The radiator of our generator set stands above the fuel tank and needs a support across the skid. The same piece should close the gap below the radiator, or hot air comes back through it.

Take the middle of the radiator's feet as datum. Their underside is 100 above the tank's lid, which is 2.66 mm sheet. Four M8 bolts come from above at ±358 across the set and ±22 along it. The tank's side walls stand under the lid with their outer faces at ±425. At foot level the rails' flanges leave ±430 free; under them the rails are hollow out to ±485, from 10 to 95 above the lid. A sheet partition stands on the support 40 behind the datum, out to ±426. Toward the engine, the fuel sender's socket begins at 115.

Radiator, coolant and guards count as 60 kg. A jerk on the crane doubles that to 1.2 kN. The place is warm and sometimes wet. We need 400 a year.

Two jobs set the shape: carry two feet 100 above a thin lid, and be a wall from rail to rail. A channel that opens downward does both. It is laser-cut and folded from 3.42 mm S235, welded to the lid and powder coated with the skid.

At 856 long it reaches 3 past the tank's side walls and stays 2 clear of each rail flange. The load therefore goes mostly into those walls. Each end takes 590 N, 66 from the wall, or 39 N m. The two legs alone have 2 x 3.42 x 100² / 6 = 11,400 mm³, which gives only 3.4 MPa.

The back is 130 wide, so the partition, 40 from the middle, still stands on its flat part. The legs shut most of the gap below; only the rails' hollows beyond the ends are left. Each is 57 wide and 85 high, and hot air would still come back there. So a block of closed-cell EPDM foam, 65 wide, 95 high and 50 long, is pressed into each after coating, against the end of the leg on the engine's side. Squeezed by 8 in width and 10 in height, it fills the hollow and stays put without glue.

No spanner reaches its underside once welded, so the bolt holes are 10.5, for M8 weld nuts.

The model, in OpenSCAD:

```openscad
// Radiator bearer: the steel alone. A foam block, 65 x 95 x 50, closes the rail's hollow at each end.

$fn = 96;

END_T = 3.42;
WELD_NUT_8 = [10.5, 14, 6.5];  // DIN 929: hole, across flats, high
WIDTH = 980;
BASE_H = 300;
SIDE_X = WIDTH / 2;
RAIL_TOP = 60;
TANK_Z = [54, 200];
RADIATOR_FOOT = 358;
BOTH = [-1, 1];
eps = 0.01;

// A rectangle with rounded top corners, its top at 0.
module arch(width, height, r) {
    hull() {
        for (s = BOTH)
            translate([s * (width / 2 - r), -r]) circle(r);
        translate([-width / 2, -height]) square([width, height - r]);
    }
}

// A channel that opens downward, its back at 0. Bends have an inside radius of one thickness.
module channel(width, height, t) {
    difference() {
        arch(width, height, 2 * t);
        translate([0, -t]) arch(width - 2 * t, height - t + eps, t);
    }
}

module radiator_foot_bolts() {
    for (s = BOTH, k = BOTH)
        translate([s * RADIATOR_FOOT, k * 22, 0]) children();
}

half = SIDE_X - RAIL_TOP - 2;

difference() {
    translate([-half, 0, 0])
        rotate([90, 0, 90])
            linear_extrude(2 * half)
                channel(130, BASE_H - TANK_Z[1], END_T);
    radiator_foot_bolts()
        translate([0, 0, -END_T - eps])
            cylinder(d = WELD_NUT_8[0], h = END_T + 2 * eps);
}
```
